The lower half of a Wi-Fi camera's case, slung under a toy quadcopter; 200,000 a year.

- Datum: seam plane z 0, rear face x 0, centre line y 0, mm.
- Upper half: 54.5 long, 30 wide, corner radius 8, with a round lens hood in front to x 57. Its two bosses end at the seam, at x 22, y ±10.8, for 1.4 x 5 screws from below.
- Circuit board: x 8 to 40, 16.8 wide, 0.8 thick, underside at z 1. It gives off up to 0.9 W.
- Lens block: 8.4 square, x 46 to 50, centred on the seam; its 7 mm barrel points forward.
- Three 0.7 leads leave at the rear, y 8, on the seam; a tug must not reach the board.
- Aerial: 4.2 across, lying fore and aft at y −17.2, x 12 to 40, on the seam. Its thin lead leaves at x 50 on the same side.
- Hard landings; no part may rattle.

Both halves close round the parts inside, so two screws do all the holding. By themselves, they don't rule out a rattle: the lens block has 0.05 mm to spare above and below, and the ribs only just meet the board, so a thin one is loose. So soft foam presses both up against the upper half's ribs: a 4 mm cube under the lens block, where the gap is a little over 3 mm, and a pad 10 mm square and 8 mm thick under the board at x 17 to 27, where it is 6.7 mm. Until the halves close, the pad holds the board 0.5 mm above the ribs that locate it; a board that misses them keeps the seam 0.8 mm open, so it shows. I use PP with a 0.8 mm wall, which takes a scrape on landing. The tub is 6.5 mm deep, with 3° of draft and 4 mm rounding at its lower edge.

Ribs rise past the seam to carry the board at z 1 and locate its sides and both ends. Others nest the lens block, and half the lens opening is cut in the hood. At the rear, a slot leaves the leads 0.6 mm between the halves, so their 0.7 mm insulation is pinched. Half an eye on the side grips the aerial in the same way. The pinch on the leads is too weak for a tug, though: 0.1 mm of squeeze over a 0.8 mm wall holds a newton or two, and the tolerances of slot and leads can use it up. So the three leads are knotted together just inside the slot, with slack from there to the board; a knot some 4 mm across can't pass a slot of 2.4 by 0.6 mm. The eye squeezes the aerial by even less, 0.06 mm, so tolerances can leave that loose to rattle. One turn of soft PVC tape, 0.1 mm thick, goes round the aerial where the eye holds it, at x 25 to 29; that makes the squeeze 0.26 mm. Foam, knot and tape go in at assembly and leave the moulding's shape alone.

The screw heads sit deep in 3 mm wells, 1.2 mm below the seam, so short screws reach the upper bosses and nothing stands out underneath. Four slots, 3 by 1.4 mm, let out the board's heat. All of it draws straight, without slides.

CAD program (FreeCAD, mm):

```python
"""Camera bottom, drawn where it sits on the craft: the brief's datum lies at x 6, y 0, z 42.5 here."""

import math
import FreeCAD as App
import Part
from FreeCAD import Vector

WALL, SKIN = 0.8, 0.7  # where it carries load, and covers; PP, since the shop moulds ABS no thinner than 0.9, too heavy to fly well
RIB_DRAFT = 0.6
RIB = 0.9
CLEAR = 1.6
WELL = 3.0  # recess for a screw's head
CHIN_Z = 52.4
CAM_REAR, CAM_FRONT, CAM_HALF, CAM_CORNER, CAM_SEAM, CAM_UNDER = 6, 60.5, 15, 8, 42.5, 36
HOOD_R, HOOD_EDGE, HOOD_FRONT, BEZEL_R, LENS_D = 8.6, 58, 63, 5.4, 7
CAM_SCREW, CAM_LEAD_Y = (28, 10.8), 8
CAM_VENTS, CAM_VENT_W, CAM_VENT_Y = (36, 40), 1.4, (9.6, 12.6)
CAM_BOARD = (14, 46, 8.4, 43.5, 0.8)  # rear, front, half width, underside, thickness
LENS_X = 52
LENS_BLOCK = 8.4
LENS_BLOCK_L = 4
AERIAL_D = 4.2
AERIAL_EXIT = 56
AERIAL_Y, AERIAL_EYE = -CAM_HALF - AERIAL_D / 2 - 0.1, (31, 35)


def tan(degrees):
    return math.tan(math.radians(degrees))


def sin(degrees):
    return math.sin(math.radians(degrees))


def post(x, y, root, tip, d, draft=RIB_DRAFT):
    """An upright boss, or the pin that cores a hole: d across at its tip, wider toward its root."""
    base, axis, h = Vector(x, y, root), Vector(0, 0, tip - root), abs(tip - root)
    if draft:
        return Part.makeCone(d / 2 + h * tan(draft), d / 2, h, base, axis)
    return Part.makeCylinder(d / 2, h, base, axis)


def slab(x0, x1, y0, y1, z0, z1):
    return Part.makeBox(abs(x1 - x0), abs(y1 - y0), abs(z1 - z0), Vector(min(x0, x1), min(y0, y1), min(z0, z1)))


def rib(x0, x1, y0, y1, root, tip, draft=RIB_DRAFT):
    """An upright rib or pocket: these sizes at its tip, wider toward its root."""
    (x0, x1), (y0, y1) = sorted((x0, x1)), sorted((y0, y1))

    def ring(g, z):
        points = [Vector(x0 - g, y0 - g, z), Vector(x1 + g, y0 - g, z), Vector(x1 + g, y1 + g, z), Vector(x0 - g, y1 + g, z)]
        return Part.makePolygon(points + points[:1])

    return Part.makeLoft([ring(abs(tip - root) * tan(draft), root), ring(0, tip)], True, True)


def rounded(corners, z=0):
    """A closed outline through (x, y, corner radius)."""
    points, ends = [Vector(x, y, z) for x, y, _ in corners], []
    for k, (p, (_, _, r)) in enumerate(zip(points, corners)):
        a, b = (points[k - 1] - p).normalize(), (points[(k + 1) % len(points)] - p).normalize()
        half = math.degrees(a.getAngle(b)) / 2
        ends.append((p + a * (r / tan(half)), p + (a + b).normalize() * (r / sin(half) - r), p + b * (r / tan(half))))
    edges = []
    for k, (start, middle, end) in enumerate(ends):
        edges.append(Part.Arc(start, middle, end).toShape())
        edges.append(Part.LineSegment(end, ends[(k + 1) % len(ends)][0]).toShape())
    return Part.Wire(edges)


def oblong(x0, x1, half, r, z, inset=0):
    x0, x1, half = x0 + inset, x1 - inset, half - inset
    return rounded([(x, y, r - inset) for x, y in ((x0, -half), (x1, -half), (x1, half), (x0, half))], z)


SIDES = (1, -1)


def barrel(x0, x1, r0, r1):
    base, axis = Vector(x0, 0, CAM_SEAM), Vector(1, 0, 0)
    return Part.makeCylinder(r0, x1 - x0, base, axis) if r0 == r1 else Part.makeCone(r0, r1, x1 - x0, base, axis)


def camera_body(way, wall):
    """The upper (way 1) or lower half of the case from outside (wall 0), or its room."""
    far, corner = (CHIN_Z, 2.2) if way > 0 else (CAM_UNDER, 4)
    end = far - way * wall
    lines = [oblong(CAM_REAR, CAM_FRONT, CAM_HALF, CAM_CORNER, z, wall + (z - CAM_SEAM) * way * tan(3)) for z in (CAM_SEAM - way * 2, end)]
    half = Part.makeLoft(lines, True, True)
    half = half.makeFillet(corner - wall, [e for e in half.Edges if abs(e.CenterOfMass.z - end) < 0.01])
    widest = HOOD_EDGE - wall / 3
    hood = barrel(CAM_REAR + 11, widest, 5.2 - wall, HOOD_R - wall).fuse(barrel(widest, HOOD_FRONT - wall, HOOD_R - wall, BEZEL_R - wall / 2))
    half = half.fuse(hood).removeSplitter()
    return half.common(slab(0, 80, -30, 30, CAM_SEAM - way * wall, CAM_SEAM + way * 20))


def camera_openings():
    """Half in each shell: the lens, a slot that pinches the three leads, the aerial's wire and its eye."""
    lens = barrel(HOOD_FRONT - 3, HOOD_FRONT + 1, LENS_D / 2 + 0.1, LENS_D / 2 + 0.1)
    lead = slab(CAM_REAR - 1, CAM_REAR + 2, CAM_LEAD_Y - 1.2, CAM_LEAD_Y + 1.2, CAM_SEAM - 0.3, CAM_SEAM + 0.3)
    wire = Part.makeCylinder(0.8, 5, Vector(AERIAL_EXIT, -CAM_HALF - 1, CAM_SEAM), Vector(0, 1, 0))
    r = AERIAL_D / 2 - 0.03
    return [lens, lead, wire, barrel(AERIAL_EYE[0] - 1, AERIAL_EYE[1] + 1, r, r).translated(Vector(0, AERIAL_Y, 0))]


def aerial_eye(way):
    """Half of the ring that grips the aerial when the case is screwed shut."""
    r = AERIAL_D / 2 + SKIN
    ring = barrel(*AERIAL_EYE, r, r).translated(Vector(0, AERIAL_Y, 0))
    ring = ring.fuse(slab(*AERIAL_EYE, AERIAL_Y, SKIN - CAM_HALF - 0.1, CAM_SEAM - r, CAM_SEAM + r)).removeSplitter()
    return ring.common(slab(0, 80, -30, 0, CAM_SEAM, CAM_SEAM + way * 5))


def camera_nests(way):
    """Ribs that trap the board and the lens block."""
    rear, front, half, under, thick = CAM_BOARD
    root = CAM_SEAM + way * 12
    ribs = [rib(x - SKIN / 2, x + SKIN / 2, side * (half - 1.5), side * (half + 1.4), root, under + thick) for x in (rear + 5, front - 7) for side in SIDES]
    if way < 0:
        ribs += [rib(x, x + RIB, -2, 2, root, under + thick) for x in (rear - 0.1 - RIB, front + 0.1)]
    ribs += [rib(x, x + SKIN, -5.2, 5.2, root, CAM_SEAM + way * tip) for x, tip in ((LENS_X - SKIN - 0.1, 3), (LENS_X + LENS_BLOCK_L + 0.1, 0.1))]
    ribs += [rib(LENS_X - 0.5, LENS_X + LENS_BLOCK_L + 0.5, side * 2.5, side * (2.5 + SKIN), root, CAM_SEAM + way * 4) for side in SIDES]
    room = camera_body(way, SKIN / 2).fuse(slab(0, 80, -12, 12, CAM_SEAM - 3, CAM_SEAM + 3))
    return [r.common(room) for r in ribs]


def camera_seats(way):
    rear, front, half, under, _ = CAM_BOARD
    edge = LENS_BLOCK / 2 + 0.05
    seats = [slab(LENS_X - 0.05, LENS_X + LENS_BLOCK_L + 0.05, -edge, edge, CAM_SEAM - edge, CAM_SEAM + edge),
             barrel(LENS_X, HOOD_FRONT - 2, LENS_D / 2 + 0.1, LENS_D / 2 + 0.1)]
    return seats + ([slab(rear - 0.05, front + 0.05, -half - 0.1, half + 0.1, under, under + 2)] if way < 0 else [])


CAM_SCREWS = [(CAM_SCREW[0], side * CAM_SCREW[1]) for side in SIDES]
CAM_SEAT = CAM_SEAM - 1.2


def camera_vents():
    vents = []
    r, z = CAM_VENT_W / 2, CAM_UNDER - 1
    reach = (CAM_VENT_Y[1] - CAM_VENT_Y[0]) / 2 - r
    for x, y in [(x, side * sum(CAM_VENT_Y) / 2) for x in CAM_VENTS for side in SIDES]:
        a, b = Vector(x + r, y + reach, z), Vector(x - r, y + reach, z)
        c, d = Vector(x - r, y - reach, z), Vector(x + r, y - reach, z)
        outline = Part.Wire([
            Part.Arc(a, Vector(x, y + reach + r, z), b).toShape(),
            Part.LineSegment(b, c).toShape(),
            Part.Arc(c, Vector(x, y - reach - r, z), d).toShape(),
            Part.LineSegment(d, a).toShape(),
        ])
        vents.append(Part.Face(outline).extrude(Vector(0, 0, 3.5)))
    return vents


# Fitted at assembly: foam under lens block and board, a knot in the leads inside their slot, tape round the aerial in its eye.
bottom = camera_body(-1, 0).cut(camera_body(-1, WALL))
bottom = bottom.fuse([*camera_nests(-1), aerial_eye(-1)]).removeSplitter()
room = camera_body(-1, SKIN / 2)
bottom = bottom.fuse([post(x, y, CAM_UNDER, CAM_SEAM, WELL + 2 * SKIN).common(room) for x, y in CAM_SCREWS]).removeSplitter()
holes = camera_openings() + camera_seats(-1) + camera_vents()
holes += [post(x, y, CAM_UNDER - 1, CAM_SEAT, WELL).fuse(post(x, y, CAM_SEAT - 1, CAM_SEAM + 1, CLEAR, 0)) for x, y in CAM_SCREWS]
bottom = bottom.cut(holes).removeSplitter()

result = bottom
Part.show(result)
```
